The rear wall of our drone's equipment bay has a cable slot that isn't used there. Close it against rain and hose jets.

The slot is a shallow arc in a flat 2 mm laminate plate, 39 mm long and 8.5 mm high overall. The piece goes on the inner face, where 13 mm is free before the nearest connector. The decks above and below are 38 mm apart, with the slot near mid-height. Nothing pulls on the piece, and it may have to come off if someone later runs a lead through. Yearly need: 100.

A soft patch seals a flat plate without screws or a machined seat, so I cut this from self-adhesive closed-cell foam sheet. A simple knife die is enough for the outline.

It measures 46 x 16 mm. That leaves 3.5 mm of adhesive past each end of the slot and 3.75 mm above and below it. A plain rectangle is easier to place than a copy of the arc. The corners have a 2 mm radius, because square corners are where a patch starts to peel.

The sheet is 2 mm thick, well inside the 13 mm available. There are no holes, and the patch can be peeled off and replaced.

The part in OpenSCAD (millimetres):

```openscad
// Outlet blank. The origin is at the wall's mid-height, 1.75 mm below the middle of the slot; the patch is centred on the slot.

$fn = 96;

OUTLET_RISE = 3.5;
OUTLET_SEAL = [46, 16, 2];
CORNER_R = 2;

module rounded_rectangle(size, r) {
    offset(r = r)
        square([size[0] - 2 * r, size[1] - 2 * r], center = true);
}

module outlet_foam() {
    linear_extrude(height = OUTLET_SEAL[2])
        translate([0, OUTLET_RISE / 2])
            rounded_rectangle(OUTLET_SEAL, CORNER_R);
}

outlet_foam();
```
